Design a lift-out tank for 2.25 L of dilute hydrogen peroxide or hypochlorous acid, 800 a year. It stands on a basin whose rim is a rounded rectangle, 141 x 159 mm outside with R56.6 corners and a 2.2 mm wall; take the rim as height zero. A fixed collar stands round basin and tank up to 51 mm; its inside flares upward by 1° a side, 1 mm clear of the basin's outline carried on at that slope. Mist from the basin must pass up the tank's axis to a loose lid on top, without meeting the liquid. A bought valve with an M16 neck and a 26 mm flange hangs under the floor, 40 mm off the axis toward a short side, its tip at -10. The basin has one upright rib inside, 2 mm thick and 5 deep, which can serve to set the tank's direction. It stands in the middle of a long side, on the left as one looks from the axis toward the valve, and ends 1 mm below the rim. Cleaners carry it full, put it down on tables and sometimes overfill it. The lid's top may reach 230 mm.

Both liquids are easy on polypropylene, and a tank free of seams wants moulding. The walls are 2.2 mm and flare by 1° a side from the basin's outline, so the core draws out of the open top.

A central chimney takes the mist through. Its bore narrows from about 38 to 32 mm. Round it some 18,000 mm² is left for liquid, so 2.25 L stand 125 mm deep, about 30 mm below the lowest brim. The chimney ends 7 mm above that brim, so an overfilled tank runs over outside and not down into the basin.

Under the floor a foot ring reaches 12 mm down, 2 mm past the valve, so the tank stands on a table without opening it. The ring fits inside the basin with 0.3 mm to spare and centres the tank. Its one notch takes the rib, so it seats one way round only. The valve clamps in a plain 16.4 mm hole.

CAD program (FreeCAD, mm):

```python
"""Tank. It is the middle of a canister: basin, tank and lid.

Heights start at the deck on which the collar stands, so the basin's rim, the brief's zero, is at 104. Inboard is +y, away from the valve.
"""

import math
import FreeCAD as App
import Part
from FreeCAD import Vector

CORE_X, CORE_Y = 14, 23  # centres of the section's corners
WALL, DRAFT, BORE_DRAFT = 2.2, 1, 0.5
CAN_R, COLLAR_H = 57.5, 155  # corner radius of the canister at the collar's top
BASIN_RIM = 104
VALVE_Y = -40
VALVE_D = 16
TANK_FOOT = 92
KEY_RIB = (2, 5)
CHIMNEY_R = 21
CHIMNEY_TOP = 268
SCOOP_Y, SCOOP_LOW, SCOOP_R, CAN_TOP = -97.5, 263, 265, 316
NOTCH_W, NOTCH_Z, NOTCH_SLANT = 41, 297.5, 15
UP = Vector(0, 0, 1)


def cone(r, wide, narrow, draft=BORE_DRAFT):
    """A moulded pin or boss, of radius r at its wide end."""
    height = narrow - wide
    return Part.makeCone(r, r - height * math.tan(math.radians(draft)), height, Vector(0, 0, wide))


def can_radius(z):
    """Corner radius of the canister's outside at that height."""
    return CAN_R - (COLLAR_H - z) * math.tan(math.radians(DRAFT))


def can_section(r, z):
    corners = [
        Vector(CORE_X, CORE_Y, z),
        Vector(-CORE_X, CORE_Y, z),
        Vector(-CORE_X, -CORE_Y, z),
        Vector(CORE_X, -CORE_Y, z),
    ]
    sides = [Vector(0, r, 0), Vector(-r, 0, 0), Vector(0, -r, 0), Vector(r, 0, 0)]
    edges = []
    for i in range(4):
        edges.append(Part.makeCircle(r, corners[i], UP, 90 * i, 90 * (i + 1)))
        edges.append(Part.makeLine(corners[i] + sides[i], corners[(i + 1) % 4] + sides[i]))
    return Part.Wire(edges)


def can_body(r, wide, narrow, draft=DRAFT):
    """A body of the canister's section, with corner radius r at its wide end."""
    narrow_r = r - abs(narrow - wide) * math.tan(math.radians(draft))
    return Part.makeLoft([can_section(r, wide), can_section(narrow_r, narrow)], True, True)


def crown(drop):
    """All that lies more than drop under the canister's top: a scoop that rises inboard, with a finger notch."""
    top, floor, lean = CAN_TOP - drop, NOTCH_Z - drop, math.tan(math.radians(NOTCH_SLANT))
    foot = NOTCH_W / 2 + drop * math.tan(math.radians(45 - NOTCH_SLANT / 2))
    shoulder = foot + (top - floor) * lean
    outline = [(-120, 0), (120, 0), (120, top), (shoulder, top), (foot, floor), (-foot, floor), (-shoulder, top), (-120, top), (-120, 0)]
    profile = Part.makePolygon([Vector(x, -120, z) for x, z in outline])
    solid = Part.Face(profile).extrude(Vector(0, 240, 0))
    for x, radius in ((shoulder, 9 - drop), (foot, 3 + drop)):
        solid = solid.makeFillet(radius, [e for e in solid.Edges if abs(abs(e.CenterOfMass.x) - x) < 0.01])
    scoop = Part.makeCylinder(SCOOP_R + drop, 300, Vector(-150, SCOOP_Y, SCOOP_LOW + SCOOP_R), Vector(1, 0, 0))
    return solid.cut(scoop)


def tank_room():
    low = BASIN_RIM + WALL
    room = can_body(can_radius(CAN_TOP + 4) - WALL, CAN_TOP + 4, low)
    return room.makeFillet(1, [e for e in room.Edges if e.CenterOfMass.z < low + 0.01])


floor, lip = BASIN_RIM + WALL, can_radius(BASIN_RIM) - WALL - 0.3

# sits in the basin, and stands 2 below the valve
foot = can_body(lip, BASIN_RIM, TANK_FOOT)
foot = foot.cut(can_body(lip - 1.8, TANK_FOOT, BASIN_RIM, BORE_DRAFT))
key_low = (KEY_RIB[0] + 6) / 2
key_high = key_low - (BASIN_RIM - TANK_FOOT) / math.tan(math.radians(80))
key = Part.makePolygon([
    Vector(0, -key_low, TANK_FOOT),
    Vector(0, key_low, TANK_FOOT),
    Vector(0, key_high, BASIN_RIM),
    Vector(0, -key_high, BASIN_RIM),
    Vector(0, -key_low, TANK_FOOT),
])
foot = foot.cut(Part.Face(key).extrude(Vector(CORE_X + CAN_R, 0, 0)))

tank = can_body(can_radius(CAN_TOP + 2), CAN_TOP + 2, BASIN_RIM)
tank = tank.common(crown(WALL))
tank = tank.cut(tank_room())
tank = tank.fuse(foot).removeSplitter()
tank = tank.fuse(cone(CHIMNEY_R, floor, CHIMNEY_TOP, DRAFT)).removeSplitter()
tank = tank.cut(cone(CHIMNEY_R - WALL, BASIN_RIM, CHIMNEY_TOP, DRAFT))
tank = tank.cut(Part.makeCylinder((VALVE_D + 0.4) / 2, WALL, Vector(0, VALVE_Y, BASIN_RIM)))

result = tank.removeSplitter()
Part.show(result)
```
